On a spinning disc, hinged ring clamps hold wafers down by their rims. If a site is empty, its clamp must land on two small stops and not on the soft pad below. This part is that stop.

Datum: the disc's top face, at the stop's axis.
- The aluminium disc is 19 mm thick, with a reamed 8 mm hole through it.
- With a wafer in place, the clamp's underside is 27.7 mm up on the axis and rises outward at 7°. It must not touch the stop then.
- With no wafer it must sink by less than the wafer's thickness, 0.675 mm, or it touches the pad.
- A wafer pedestal's corner is 15 mm from the axis.
- The disc turns at 953 rpm; the stop sits 302 mm from its centre.
- Vacuum; no loose parts. 1,600 a year.

At 1,600 a year this should drop complete from a bar lathe, so every feature is round. Stainless 303 cuts cleanly and needs no coating in the vacuum.

The stem ends 27 mm above the disc. Because the clamp slopes, its nearest point is over the inner edge of the tip, where the gap is 0.3 mm. That keeps it off a clamped wafer and catches an empty clamp well within 0.675 mm. A 1 mm chamfer takes the corner off.

A pin of 8.03 mm, 10 long, presses into the hole without screw or glue. The 16 mm collar, 6 high, seats on the disc: it sets the height and steadies the stem, and stays clear of the pedestal.

Spin throws it outward at about 3,000 m/s². The 20 g above the disc pull with some 60 N, 10 mm up, which bends the pin to only 12 MPa. So a 9 mm stem is plenty.

The part in CadQuery (millimetres):

```python
"""Clamp rest."""

import cadquery as cq

PRESS = 0.03
LEAD_IN = 0.5
REST_H = 27
REST_PIN = 8

pin = cq.Workplane("XY").circle((REST_PIN + PRESS) / 2).extrude(-10).faces("<Z").edges().chamfer(LEAD_IN)
flange = cq.Workplane("XY").circle(8).extrude(6).edges("%CIRCLE").chamfer(LEAD_IN)
post = cq.Workplane("XY", origin=(0, 0, 6)).circle(4.5).extrude(REST_H - 6).faces(">Z").edges().chamfer(1)

result = flange.union(pin).union(post)
```
